- The push key on a drone's cargo head with which a loader in gloves confirms that the hooks are loaded. It must also keep rain and spray out of the hole it works in.
- Datum: the vertical axis of the round sleeve that houses the head, at the height of the hole's centre.
- Sleeve: carbon tube, 57 mm bore, 60 outside. Its hole is a slot with round ends, 16.4 mm across the front and 6.6 high.
- Switch: on a board behind the hole's centre, plunger 2.2 mm across, its tip 26.1 mm from the axis; closes at 4 N.
- Inside the sleeve, 7 mm above and below the hole's centre is free, but for two heads of the board's screws, 3.8 mm across, 10 mm to each side and 7.5 mm below the centre.
- Vibration must not press the switch, and the key at rest must not load it.
- Quantity: 500 a year.

A sliding button would need a seal of its own. One piece of moulded EPDM gives button, spring and seal together, and it stands rain and spray.

The button is 15.8 by 6 mm, so it has 0.3 mm of play all round in the slot, and it stands 1.8 mm proud of the sleeve, which a gloved finger needs, as worked out below. Behind the wall a rim of 21.6 by 11.8 mm, 1 mm thick and curved to the 57 mm bore, is bonded to the sleeve. It reaches 5.9 mm above and below the centre, inside the free 7, and its round ends clear the screw heads by 1.27 mm.

Between button and rim the rubber thins to a web 0.5 mm thick and 1.5 mm wide. The web flexes, so the bonded rim need not move. A 2.5 mm stem ends 26.7 mm from the axis, 0.6 mm short of the plunger, so the key at rest does not load the switch. The board's thickness may stray by 0.16 mm and the moulded rubber by about 0.2, together 0.36 mm. With a gap of 0.25 mm the stem could then press on the plunger; 0.6 mm leaves 0.24 mm for the board's mounting.

The glove sets how far the button stands out. To close the switch, the button must move 0.6 mm to the plunger, about 0.2 mm with it, and about 0.5 mm more as the soft stem and button yield under 4 N. That is 1.3 mm, which would take the face of a button only 0.3 mm proud 1 mm below the sleeve, in a slot only 6.6 mm high, while the glove bears on the sleeve round it. At 1.8 mm proud the button is still 0.5 mm proud when the switch closes, and 0.14 mm if board and rubber stray by their 0.36 mm toward a wider gap. The web stretches from 1.5 to about 2 mm on the way, which EPDM bears easily.

CAD program (build123d, mm):

```python
"""Loading key. A rubber key on a thin web, bonded by its rim inside the sleeve; z points outward from the head's axis."""

from build123d import *

FLANGE_Y = -19
SLEEVE_D = 60
SLEEVE_BORE = 57
KEY_W = 16.4
KEY_H = 6.6
KEY_PROUD = 1.8  # more than the 1.3 mm of travel that closes the switch, so that a gloved finger needn't follow it into the slot
KEY_FLANGE, KEY_FLANGE_T, KEY_WEB, KEY_WEB_T = 2.6, 1, 1.2, 0.5  # a bonded rim, and the web inside it that flexes
KEY_STEM_D, KEY_PLAY, KEY_GAP = 2.5, 0.3, 0.6  # the stem, the button's play in its hole, and the free travel before the stem meets the plunger, more than board and rubber may stray
BOARD_T, SWITCH_H, SPACER_L = 1.6, 2.5, 3
HEAD_BOARD_Y = FLANGE_Y - SPACER_L
ON_FLOOR = (Align.CENTER, Align.CENTER, Align.MIN)
KEY_STEM_END = -(HEAD_BOARD_Y - BOARD_T - SWITCH_H) + KEY_GAP  # from the head's axis

wall = SLEEVE_BORE / 2
back, web = wall - KEY_FLANGE_T, wall - KEY_FLANGE_T + KEY_WEB_T
with BuildPart() as key:
    for grow, inner, outer, mode in ((KEY_FLANGE, back, wall, Mode.ADD), (KEY_WEB, web, wall + 1, Mode.SUBTRACT), (-KEY_PLAY, web, SLEEVE_D / 2 + KEY_PROUD, Mode.ADD)):
        with BuildPart(mode=mode):
            with BuildSketch():
                SlotOverall(KEY_W + 2 * grow, KEY_H + 2 * grow)
            extrude(amount=SLEEVE_D)
            Cylinder(outer, 2 * KEY_H, rotation=(90, 0, 0), mode=Mode.INTERSECT)
            Cylinder(inner, 2 * KEY_H, rotation=(90, 0, 0), mode=Mode.SUBTRACT)
    with Locations((0, 0, KEY_STEM_END)):
        Cylinder(KEY_STEM_D / 2, wall - KEY_STEM_END, align=ON_FLOOR)

result = key.part
```
